Under each wing of a stage's carriage, a thin steel strip passes over a ramp and must be laid back on the cover's magnets. This guide does that at one end. Datum: carriage middle x 0, stage centreline y 0, machine bed z 0; mm.

- Wing: underside z 94, outer face y 140.5, end x 108. M3 threads at x 84 and 100, y 135.
- Strip: 0.15 thick, z 65.5 to 91.5. Its inner face falls at 16° from y 132 to y 124.5, between corners at x 71 and 97 that are rounded to 75 radius.
- It slides at 1 m/s, dry, and must not be scratched.
- The guide must be adjustable towards the strip by 0.5, and stay tight for years.
- A separate housing fills the space up to x 35.7.
- Close the passage from below; nothing may hang under z 55.
- 600 a year.

A steel strip sliding dry at 1 m/s calls for a smooth plastic, so the guide is acetal. It is milled from solid, since 600 a year does not call for a mould.

The block fills the space under the wing from x 36 to 108 and down to z 59. A channel follows the strip's own path 0.7 mm outside its inner face, with the same 75 mm bends. The nose presses the strip back where the slope ends. At the inner end the channel flares by 1.5 mm, so a strip pushed through does not catch. A floor 5.8 mm thick closes the passage 0.7 mm below the strip.

Acetal creeps under a screw. Each hole is therefore 5.9 mm, for a pressed steel sleeve 6 mm across and 14 long that carries the screw's force. The sleeve's 4.2 mm bore gives an M3 screw 0.6 mm of movement each way for setting. Counterbores of 8 mm take the heads, each on a 7 mm washer: with the guide set over by 0.5 mm, a bare 5.5 mm head would barely catch one side of the bore.

The model, in build123d:

```python
"""Left seal guide. Its nose lays the strip back on the magnets; its floor closes the passage from below."""

from collections import namedtuple
from math import radians, tan
from build123d import *

SIDE = 124.5
STRIP_W, STRIP_Z = 26, 78.5
STRIP_LOW = STRIP_Z - STRIP_W / 2
LIFT, RAMP_ANGLE, RAMP_R, CREST = 7.5, 16, 75, 71  # the strip's way through the wing
RAMP_SLOPE = tan(radians(RAMP_ANGLE))
CARRIAGE_L = 216
NOSE = CARRIAGE_L / 2
WING_Y, WING_Z, WING_R = (126, 140.5), (94, 106), 8
GUIDE_SCREWS = ((84, 135), (100, 135))
SLEEVE_D = 6
SLEEVE_L = 14
MIDDLE = 36
GUIDE_Z = 59
GUIDE_GAP = 0.7
PASSAGE_Y, PASSAGE_Z = SIDE + LIFT + GUIDE_GAP, STRIP_LOW - GUIDE_GAP  # the guides' wall and floor round the strip
FLARE = (6, 1.5)
Z = Vector(0, 0, 1)
UP = (Align.CENTER, Align.CENTER, Align.MIN)
Holes = namedtuple("Holes", "at along d depth pitch", defaults=[0])  # with a pitch: tapped to that depth


def core(holes):
    """The drilling under a thread."""
    return holes._replace(d=round(holes.d - holes.pitch, 1), depth=holes.depth + 3 * holes.pitch, pitch=0)


GUIDE_HOLES = Holes([(*p, GUIDE_Z) for p in GUIDE_SCREWS], Z, SLEEVE_D - 0.1, WING_Z[0] - GUIDE_Z)
GUIDE_SEATS = GUIDE_HOLES._replace(d=8, depth=GUIDE_HOLES.depth - SLEEVE_L)


def drill(*groups):
    for holes in groups:
        with Locations(*[Plane(Vector(p), z_dir=holes.along) for p in holes.at]):
            Cylinder(holes.d / 2, holes.depth, align=UP, mode=Mode.SUBTRACT)
        if holes.pitch:
            drill(core(holes))


def mirrored(half):
    return half + [(-u, *rest) for u, *rest in reversed(half)]


def outline(corners):
    """A face through corners (u, v) or (u, v, radius)."""
    with BuildSketch() as sketch:
        with BuildLine():
            Polyline([c[:2] for c in corners], close=True)
        make_face()
        for u, v, radius in (c for c in corners if len(c) == 3):
            fillet(sketch.vertices().sort_by_distance((u, v))[0], radius)
    return sketch.sketch


def strip_way(out, x=0):
    """The four bends that lead the strip over the carriage's ramp, at a distance outside its inner face."""
    half = [(-CREST - LIFT / RAMP_SLOPE, SIDE + out, RAMP_R), (-CREST, SIDE + LIFT + out, RAMP_R)]
    return [(x + u, v, r) for u, v, r in mirrored(half)]


def guide_plan():
    inner = SIDE + GUIDE_GAP
    return outline([(MIDDLE, inner), (NOSE, inner, 0.5), (NOSE, WING_Y[1], WING_R), (MIDDLE, WING_Y[1])])


def guide_channel():
    mouth = [(MIDDLE - FLARE[0], PASSAGE_Y + 2 * FLARE[1]), (MIDDLE + FLARE[0], PASSAGE_Y, 20)]
    return outline([(mouth[0][0], SIDE - 9), *mouth, *strip_way(GUIDE_GAP)[2:], (NOSE + 3, SIDE + GUIDE_GAP), (NOSE + 3, SIDE - 9)])


with BuildPart() as guide:
    extrude(Plane.XY.offset(GUIDE_Z) * guide_plan(), WING_Z[0] - GUIDE_Z, dir=Z)
    extrude(Plane.XY.offset(PASSAGE_Z) * guide_channel(), 2 * STRIP_W, dir=Z, mode=Mode.SUBTRACT)
    drill(GUIDE_SEATS, GUIDE_HOLES)

result = guide.part
```
